We need the outer cover of a six-rotor drone, 150 a year. A metal frame inside carries the flight and landing loads; the cover keeps out rain and dust and has to survive knocks.

Measure from the centre, at arm height. Six arm sockets, 34.7 mm across, leave every 60°, two of them square to the nose-tail line. A sponge ring seals each one between 304 and 308 mm out. Two set screws per socket must be reached at 283 mm, 45° either side of the top. The cover rests on foam 150 mm below the arms. Six frame feet, 26 x 6 mm, pass down through it, centred 59 mm out on the side arms and 94 mm on the others.

Two battery packs, together 213 x 135 mm, load from above, with their plugs in front. Antennas mount 243 mm to each side, 35 mm up. Propellers sweep everything beyond 431 mm.

The lid's thumb screws go into four M4 rivet nuts in the roof, two 160 mm forward and 81 mm to each side, two 122 mm aft and 78 mm to each side. A tail mast stands on a 16 mm peg 218 mm aft. An M16 payload socket sits under the tail, 170 mm aft, and an M10 stop button at its tip. The belly must clear four leg nuts with their screws, 62 mm fore and aft and 28 mm to each side, and five floor standoffs: four 56 mm fore and aft and 41 mm to each side, and one on the middle line 108 mm forward. A 6 mm vent lies on that line 90 mm aft.

At 150 a year a large injection mould does not pay, and hand-laid composite costs too many hours for a part that carries no flight loads. Rotational moulding gives one seamless PA6 shell with 2 mm walls, tough enough for knocks.

Nylon grows as it takes up damp, about 0.7 % from dry to ordinary room air, or 2.1 mm at the end of a stub. So the frame holds it only through foam. The stubs are 44 mm outside and 40 mm inside, which leaves 2.6 mm all round a socket. They are moulded 8 mm over length and closed, then routed to 304 mm, so each sponge ring meets a clean edge. The frame's feet pass through 30 mm holes and never clamp the shell.

The twelve holes over the set screws allow for this growth too. At 283 mm out they move 2.0 mm along the arm with the shell. They also rise 1.05 mm, as the shell rests 150 mm below the arms, and 0.7 mm of that is across the hole: 2.1 mm in all. A 3.4 mm hole leaves an M3 screw only 0.2 mm all round, so in a damp shell neither the screw nor its key gets through to the socket. The holes are therefore 8 mm wide, which leaves 2.5 mm all round. The designer who picks their plugs is asked for ones that fit an 8 mm hole in a 2 mm wall and reach no more than 2 mm inside it, as the socket is 2.6 mm away.

The hatchway is 318 x 175 mm, longer than the packs so that a hand reaches their plugs. Side strakes carry the antenna seats out to 243 mm. Their roots are blended at 14 mm, which also lets the powder flow and fuse evenly there.

CAD program (build123d, mm):

```python
"""Fuselage."""

import functools
import math
from bisect import bisect
from itertools import accumulate
from build123d import *

ARM_ANGLES = (150, 90, 30, 330, 270, 210)
SIDE_ARMS = (1, 4)
CLEAR = {2.5: 2.9, 3: 3.4, 4: 4.5, 5: 5.5}  # clearance holes
WALL = 2
HULL = [  # x, half width, crown, keel; fullness across the roof, up the side, and below
    (-364, 3, 4, -4, 2, 2, 2), (-362, 13, 17, -14, 2, 2, 2), (-353, 28, 36, -30, 1.9, 2.2, 2), (-335, 45, 53, -50, 1.7, 2.4, 2),
    (-300, 67, 70, -81, 1.6, 2.6, 2), (-240, 97, 88, -122, 1.6, 2.8, 2.2), (-170, 122, 99, -150, 1.6, 3, 2.5),
    (-100, 135, 104, -161, 1.6, 3.2, 2.9), (-30, 139, 105, -163, 1.6, 3.3, 3.1), (50, 137, 100, -163, 1.6, 3.4, 3.1),
    (120, 129, 89, -155, 1.7, 3.5, 2.8), (180, 117, 74, -123, 1.9, 3.7, 2.4), (225, 106, 60, -78, 2.4, 3.9, 2.2),
    (250, 92, 49, -43, 3, 3.6, 2.2), (260, 54, 27, -21, 2.6, 2.6, 2.2), (262, 8, 4, -4, 2, 2, 2)]
SPINE_SHARE, SPINE_WIDTH = 0.05, 6  # the ridge along the crown
VALLEY_XS, VALLEY = (160, 240, 290), (0.56, 0.25, 0.36)  # on each side of the tail: start, deepest and end; place, width and depth as shares of the section
STRAKE = [  # y, leading edge, trailing edge, top, underside, fullness
    (85, -240, 95, 50, -44, 2.6), (115, -234, 74, 43, -33, 2.8), (146, -213, 53, 36, -27, 3), (185, -156, 38, 30, -25, 3),
    (220, -102, 30, 27, -24, 3), (250, -56, 26, 25, -24, 2.8), (264, -34, 25, 24, -24, 2.3), (271, -19, 18, 18, -18, 2)]
STRAKE_BLEND = 14
STUB_D, STUB_END, STUB_SPARE = 44, 304, 8  # moulded longer and shut, then routed to length; the inside stays as moulded
STUB_ROOTS = {30: (180, 12), 90: (240, 4), 150: (180, 5)}  # arm angle: start, blend
BOSS_D, BOSS_AT, BOSS_TOP, BOSS_EDGE, BOSS_BLEND = 28, (-3, 243), 35, 6, 2  # antenna seats
SMA_HOLE = 6.5
SMA_SCREW_R = 6.1
BELLY_Z = -152
CUSHION_T = 2
SHELL_Z = BELLY_Z + CUSHION_T
OPENING = [(-184, 36, 30), (-136, 88, 40), (88, 84, 40), (134, 56, 20)]  # x, y, corner radius
KNOBS = [(-160, 81), (122, 78)]
RIVET_D = 6
STALK_PEG_X = 218
STALK_PEG_D = 16
STALK_PEG_Z = 56
MOUTH_R = 326
SOCKET_DEPTH = 37
CARRIER_L = 12
PIN_ANGLES = (45, -45)
STUB_PIN_Z = -SOCKET_DEPTH - CARRIER_L / 2
STUB_PLUG_HOLE = 8  # an M3 set screw passes, though the hole shifts 2.1 as the shell takes up damp
FOOT_HOLE = 30
WEB_T, DECK_Z = 1.5, -21
DIAGONAL = dict(foot=94, seat=114, shoulder=126, column=148, face=187, top=DECK_Z - WEB_T, window=[(88, -135), (107, -135), (157, -74), (103, -99)])
SIDE = dict(foot=59, seat=61, shoulder=67.5, column=90, face=126, top=DECK_Z, window=[(53, -135), (70, -135), (103, -74), (58, -93)])
FLOOR_POST_AT = (56, 41)
NOSE_POST_X = -108
NUT_ROOM, POST_ROOM = 11, 7  # feet, nuts and standoffs pass through the shell: no screw clamps the nylon there
BREATHER_X = 90
BREATHER_HOLE = 6
JACK_X = 170
JACK_D = 16
BUTTON_D = 10
PANEL_PLAY = 0.5
LEG_X = 62
LEG_SCREW_Y = 28


def sin(angle):
    return math.sin(math.radians(angle))


def cos(angle):
    return math.cos(math.radians(angle))


def corners(x, y):
    return [(x, y), (-x, y), (-x, -y), (x, -y)]


def polar(r, angle):
    return r * cos(angle), r * sin(angle)


BRACKETS = [SIDE if i in SIDE_ARMS else DIAGONAL for i in range(6)]
FEET = [polar(b["foot"], a) for a, b in zip(ARM_ANGLES, BRACKETS)]
LEG_SCREWS = corners(LEG_X, LEG_SCREW_Y)
FLOOR_SCREWS = corners(*FLOOR_POST_AT) + [(NOSE_POST_X, 0)]
BELLY_HOLES = [(FEET, FOOT_HOLE), (LEG_SCREWS, NUT_ROOM), (FLOOR_SCREWS, POST_ROOM), ([(BREATHER_X, 0)], BREATHER_HOLE)]
BOSSES = [(BOSS_AT[0], side * BOSS_AT[1]) for side in (1, -1)]
DIAGONALS = (45, 135, 225, 315)
SMA_SCREWS = [polar(SMA_SCREW_R, a) for a in DIAGONALS]
ON_BASE = (Align.CENTER, Align.CENTER, Align.MIN)
COUPLING = Plane((MOUTH_R, 0, 0), x_dir=(0, 0, 1), z_dir=(1, 0, 0)).location
BUTTON_SEAT = Plane((HULL[-1][0], 0, 0), x_dir=(0, 1, 0), z_dir=(1, 0, 0))


def radial(r, z, angle):
    """A place on a cylinder about Z, its own Z pointing outward."""
    return Rot(0, 0, angle) * Pos(r, 0, z) * Rot(0, 90, 0)


def rounded(points):
    """A polygon of (x, y, corner radius)."""
    with BuildSketch() as sketch:
        with BuildLine():
            Polyline([p[:2] for p in points], close=True)
        make_face()
        for x, y, r in points:
            if r:
                fillet(sketch.vertices().sort_by_distance((x, y, 0))[0], r)
    return sketch.sketch


def both_sides(half):
    """A rounded polygon from its +y half, listed from front to rear."""
    return rounded([(x, -y, r) for x, y, r in half if y] + half[::-1])


def even(rows, count, sizes):
    """Rows at even steps, on curves that pass through the given ones and never overshoot them."""
    steps = [math.hypot(b[0] - a[0], max(abs(v - u) for u, v in zip(a[1:sizes], b[1:sizes]))) for a, b in zip(rows, rows[1:])]
    rates = [[(v - u) / h for u, v in zip(a, b)] for a, b, h in zip(rows, rows[1:], steps)]
    slopes = [rates[0], *([2 * p * q / (p + q) if p * q > 0 else 0 for p, q in zip(a, b)] for a, b in zip(rates, rates[1:])), rates[-1]]
    out = []
    for i in range(count):
        s, k = i * sum(steps) / (count - 1), 0
        while k < len(steps) - 1 and s > steps[k]:
            s, k = s - steps[k], k + 1
        t, h = s / steps[k], steps[k]
        out.append([(1 + 2 * t) * (1 - t) ** 2 * a + t * (1 - t) ** 2 * h * p + t * t * (3 - 2 * t) * b + t * t * (t - 1) * h * q
                    for a, b, p, q in zip(rows[k], rows[k + 1], slopes[k], slopes[k + 1])])
    return out


def quarter(half, high, across, up, count, spine=0):
    """Points on a quarter of a full oval, from its middle to its widest line; closer together on a spine."""
    fine = [(half * sin(k / 2) ** (2 / across), cos(k / 2) ** (2 / up)) for k in range(180)] + [(half, 0)]
    fine = [(y, f * high * (1 - spine + spine * math.exp(0.6 - 0.6 * math.hypot(1, y / SPINE_WIDTH)))) for y, f in fine]
    run = [0, *accumulate(math.dist(a, b) for a, b in zip(fine, fine[1:]))]
    marks = [run[-1] * (k / count - (0.2 * sin(180 * k / count) if spine else 0)) for k in range(count)]
    spots = [(bisect(run, s) - 1, s) for s in marks]
    return [[a + (b - a) * (s - run[i]) / (run[i + 1] - run[i]) for a, b in zip(fine[i], fine[i + 1])] for i, s in spots] + [(half, 0)]


def shouldered(points, x):
    """Toward the tail the roof sinks beside the spine, and leaves a shoulder over each rear arm."""
    (start, deepest, end), (place, width, depth), half = VALLEY_XS, VALLEY, points[-1][0]
    depth *= sin(90 * max(0, min((x - start) / (deepest - start), (end - x) / (end - deepest)))) ** 2
    return [(y, z * (1 - depth * math.exp(-((y / half - place) / width) ** 2))) for y, z in points]


def oval(below, above):
    side = below + above[-2::-1]
    return side + [(-y, z) for y, z in side[-2:0:-1]]


def skin(rings, wall=0):
    """A smooth solid through sections across X; with wall, the one that lies so far inside it."""
    if wall:
        near = [(rings[max(i - 1, 0)], rings[min(i + 1, len(rings) - 1)]) for i in range(len(rings))]
        rings = [[p - wall * (ring[(j + 1) % len(ring)] - ring[j - 1]).cross(after[j] - before[j]).normalized() for j, p in enumerate(ring)]
                 for ring, (before, after) in zip(rings, near)]
        for end in (0, -1):
            x = sum(p.X for p in rings[end]) / len(rings[end])
            rings[end] = [Vector(x, p.Y, p.Z) for p in rings[end]]
    return Solid.make_loft([Wire([Edge.make_spline(r, periodic=True, parameters=list(range(len(r) + 1)))]) for r in rings])


@functools.cache
def hull(wall=0):
    return skin([[Vector(x, y, z) for y, z in oval(quarter(w, keel, n, n, 9), shouldered(quarter(w, crown, across, up, 14, SPINE_SHARE), x))]
                 for x, w, crown, keel, across, up, n in even(HULL, 36, 4)], wall)


def strake(wall):
    return skin([[Vector(y, u - (x0 + x1) / 2, z) for u, z in oval(quarter((x1 - x0) / 2, low, n, n, 10), quarter((x1 - x0) / 2, top, n, n, 10))]
                 for y, x0, x1, top, low, n in even(STRAKE, 14, 3)], wall).rotate(Axis.Z, 90)


def blended(body, limbs, radius):
    joined = body.fuse(*limbs)
    return joined.fillet(radius, new_edges(body, *limbs, combined=joined))


@functools.cache
def fuselage_form(wall=0):
    """Hull, strakes, stubs and antenna seats as one body, as moulded; with wall, the room inside."""
    wing = strake(wall)
    form = blended(hull(wall), [wing, wing.mirror(Plane.XZ)], STRAKE_BLEND + wall)
    for angle, (start, blend) in STUB_ROOTS.items():
        stub = Solid.make_cylinder(STUB_D / 2 - wall, STUB_END + STUB_SPARE - wall - start, Plane((start, 0, 0), x_dir=(0, 0, -1), z_dir=(1, 0, 0)))
        stub = stub.fillet(STUB_SPARE - 1 - wall, stub.edges().sort_by(Axis.X)[-1:])
        form = blended(form, [stub.rotate(Axis.Z, angle), stub.rotate(Axis.Z, -angle)], blend + wall)
    boss = Solid.make_cylinder(BOSS_D / 2 - wall, BOSS_TOP - wall, Plane((*BOSS_AT, 0), x_dir=(0, -1, 0), z_dir=(0, 0, 1)))
    boss = boss.fillet(BOSS_EDGE - wall, boss.edges().sort_by(Axis.Z)[-1:])
    form = blended(form, [boss, boss.mirror(Plane.XZ)], BOSS_BLEND + wall)
    return form.cut(Solid.make_box(800, 400, 50, Plane((-400, -200, SHELL_Z + wall - 50)))).solid()


@functools.cache
def knob_seats():
    """Places on the roof, square to it, for the four thumb screws."""
    hits = [max(hull().find_intersection_points(Axis((x, y, 0), (0, 0, 1))), key=lambda hit: hit[0].Z) for x, y in KNOBS]
    return [Plane((p.X, side * p.Y, p.Z), z_dir=(n.X, side * n.Y, n.Z)) for p, n in hits for side in (1, -1)]


@functools.cache
def jack_seat():
    """The payload socket's place under the tail, square to the hull."""
    p, n = min(hull().find_intersection_points(Axis((JACK_X, 0, 0), (0, 0, 1))), key=lambda hit: hit[0].Z)
    return Plane(p, x_dir=(0, 1, 0), z_dir=(n.X, 0, n.Z))


def stub_plug_seats():
    """Over the set screws of each socket's carrier: they go in there, and a plug shuts the hole."""
    return [Rot(0, 0, angle) * COUPLING * radial(STUB_D / 2, STUB_PIN_Z, a) for angle in ARM_ANGLES for a in PIN_ANGLES]


outside, room, seats = fuselage_form(), fuselage_form(WALL), knob_seats()
hatchway = Solid.extrude(both_sides(OPENING).face().moved(Pos(0, 0, 50)), (0, 0, 70))
skins = [face for form in (outside, room) for face in (form.shell() - hatchway).faces()]
rim = ((hatchway.shell() & outside) - room).faces()
with BuildPart() as part:
    add(Solid(Shell(skins + rim)))
    with BuildPart(mode=Mode.SUBTRACT):
        with Locations([radial(STUB_END, 0, angle) for angle in ARM_ANGLES]):
            Cylinder(STUB_D / 2 + 1, STUB_SPARE + 1, align=ON_BASE)
        with Locations(stub_plug_seats()):
            Cylinder(STUB_PLUG_HOLE / 2, 4 * WALL)
        with Locations([(x + u, y + v, BOSS_TOP) for x, y in BOSSES for u, v in SMA_SCREWS]):
            Cylinder(CLEAR[2.5] / 2, 4 * WALL)
        for places, d in ((seats, RIVET_D), ([(x, y, BOSS_TOP) for x, y in BOSSES], SMA_HOLE), ([jack_seat()], JACK_D + PANEL_PLAY), ([BUTTON_SEAT], BUTTON_D + PANEL_PLAY)):
            with Locations(places):
                Cylinder(d / 2, 4 * WALL)
        with Locations((STALK_PEG_X, 0, STALK_PEG_Z - WALL)):
            Cylinder(STALK_PEG_D / 2 + 0.25, STALK_PEG_D, align=ON_BASE)
        for spots, d in BELLY_HOLES:
            with Locations([(x, y, SHELL_Z) for x, y in spots]):
                Cylinder(d / 2, 3 * WALL)

result = part.part
```
